Grease clings to the wall of our clear reservoir and hides the level. A steel leg turns inside it at 22 rpm, and this part goes on the leg to wipe the wall clean.

The leg is 4 mm thick radially and 20 mm wide, with its middle 68 mm from the shaft's axis. It moves narrow edge first, always the same way. Its straight part is 223 mm long and ends at the top in a barb, 21.6 mm wide at its base, over which your part is pushed. The tube's inner wall is at radius 73 mm.

It works in NLGI 2 grease from -25 to 70 °C, 2,000 a year. A worn one should pull off by hand.

The wall is the same all the way up, so one section can serve the whole length. The wiper is an extruded nitrile profile, which stands grease, cut to 221 mm. That leaves 2 mm of the leg's straight part free.

The section is a flat sleeve with a 4 × 20 mm slot and 1.2 mm walls. The slot stretches by 1.6 mm to pass the barb, then closes beneath it, so no screw or glue is needed.

One lip stands on the outer side. Its tip is 5.3 mm from the leg's middle, at radius 73.3, so it presses on the wall by 0.3 mm. The lip leans back from the direction of travel and trails, rather than digging in. The sleeve's own outer corners reach radius 72.1 and stay off the tube.

CAD program (CadQuery, mm):

```python
"""Wiper. The origin is the leg's middle, 68 mm from the shaft's axis, at the sleeve's lower end.

x points out to the tube's wall, y the way the leg travels, z up the leg.
"""

import cadquery as cq

TUBE_D = 152
TUBE_WALL = 3
TUBE_ID = TUBE_D - 2 * TUBE_WALL
PADDLE_T = 4
LEG_W = 20
WIPER_R = 68
WIPER_WALL = 1.2
WIPER_L = 221
WIPER_X, WIPER_Y, LIP_X = PADDLE_T / 2 + WIPER_WALL, LEG_W / 2 + WIPER_WALL, TUBE_ID / 2 - WIPER_R + 0.3
WIPER = [(-WIPER_X, -WIPER_Y), (WIPER_X, -WIPER_Y), (WIPER_X, 1), (LIP_X - 0.9, -0.7), (LIP_X, 0), (WIPER_X, 3),
         (WIPER_X, WIPER_Y), (-WIPER_X, WIPER_Y)]  # x, y

# a flat sleeve that runs edge first, with a trailing lip on the wall
result = (
    cq.Workplane("XY")
    .polyline(WIPER).close()
    .moveTo(0, 0).rect(PADDLE_T, LEG_W)
    .extrude(WIPER_L)
)
```
